Two roller posts stand on one cross piece, which rides on a slide block; 20 a year. Measured from its middle, the posts are at ±276.5 mm and each brings 5 kN down. They are 31.75 mm in diameter and run in brass collars, 38 mm outside, that sit in the piece with a shoulder below. A 10 mm lock pin enters from each end, 12 mm below the top, passes through collar and post, and reaches 33 mm beyond the post's axis; its body has an M12 thread outside the collar. The slide block has M10 threads at ±90, ±30 mm, and carries the piece out to 133 mm on the centre line and 107 mm at 50 mm off it. Someone cranks the whole thing up by hand.

This is a beam held in the middle and loaded at both ends. A sawn aluminium flat bar is enough, 622 × 101.6 × 38.1 mm in 6061-T6, drilled and tapped in a jig. At about 6.5 kg it is a third of the same bar in steel, which helps whoever turns the crank.

Taken at the M10 holes, 5 kN × 186.5 mm is 930 N m. With both countersinks cut away across the full depth, 13,700 mm³ remain, so the stress stays below 70 MPa.

The depth also takes the locks. Past the collar the pin finds 14 mm of metal on the far side, and 2.5 kN on 10 × 14 mm is 18 MPa. Outside each collar 15.5 mm is left for the M12 thread. The M10 screws are countersunk, so the top stays clear.

The model, in build123d:

```python
"""Platform."""

import math
from build123d import *

CLEAR = {3: 3.4, 4: 4.5, 5: 5.5, 6: 6.6, 8: 9, 10: 11, 12: 13.5, 14: 15.5, 16: 17.5, 20: 22}
BASE, TOP = (Align.CENTER, Align.CENTER, Align.MIN), (Align.CENTER, Align.CENTER, Align.MAX)
FLIP = Rot(180, 0, 0)


def grid(us, vs):
    return [(u, v) for u in us for v in vs]


def four(du, dv, centre=(0, 0)):
    return grid((centre[0] - du, centre[0] + du), (centre[1] - dv, centre[1] + dv))


PLATFORM_L = 622
PLATFORM_W = 101.6
PLATFORM_T = 38.1
PLATFORM_SCREWS = four(90, 30)
STATION_X = 276.5
COLLAR_SHANK = 38
LOCK_DOWN = 12
LOCK_HOLE = 10.3
LOCK_TIP = 33


def facing(at, way, along=None):
    return Plane(at, x_dir=along, z_dir=way).location


def on(points, z=0):
    return [Pos(u, v, z) for u, v in points]


def drill(places, d, depth, point=False):
    with Locations(places):
        Cylinder(d / 2, depth, align=TOP, mode=Mode.SUBTRACT)
    if point:
        with Locations([place * Pos(0, 0, -depth) * FLIP for place in places]):
            Cone(d / 2, 0, d / 2 / math.tan(math.radians(59)), align=BASE, mode=Mode.SUBTRACT)


def countersink(places, size, depth, sunk=0):
    rim = 1.12 * size + 0.05 + sunk
    drill(places, CLEAR[size], depth)
    with Locations([place * FLIP for place in places]):
        Cone(rim, 0, rim, align=BASE, mode=Mode.SUBTRACT)


LOCK_HOLES = [facing((way * PLATFORM_L / 2, 0, PLATFORM_T - LOCK_DOWN), (way, 0, 0)) for way in (-1, 1)]

with BuildPart() as part:
    Box(PLATFORM_L, PLATFORM_W, PLATFORM_T, align=BASE)
    drill(on(grid((-STATION_X, STATION_X), [0]), PLATFORM_T), COLLAR_SHANK, PLATFORM_T)
    countersink(on(PLATFORM_SCREWS, PLATFORM_T), 10, PLATFORM_T)
    drill(LOCK_HOLES, 12, PLATFORM_L / 2 - STATION_X)
    drill(LOCK_HOLES, LOCK_HOLE, PLATFORM_L / 2 - STATION_X + LOCK_TIP + 2, point=True)

result = part.part
```
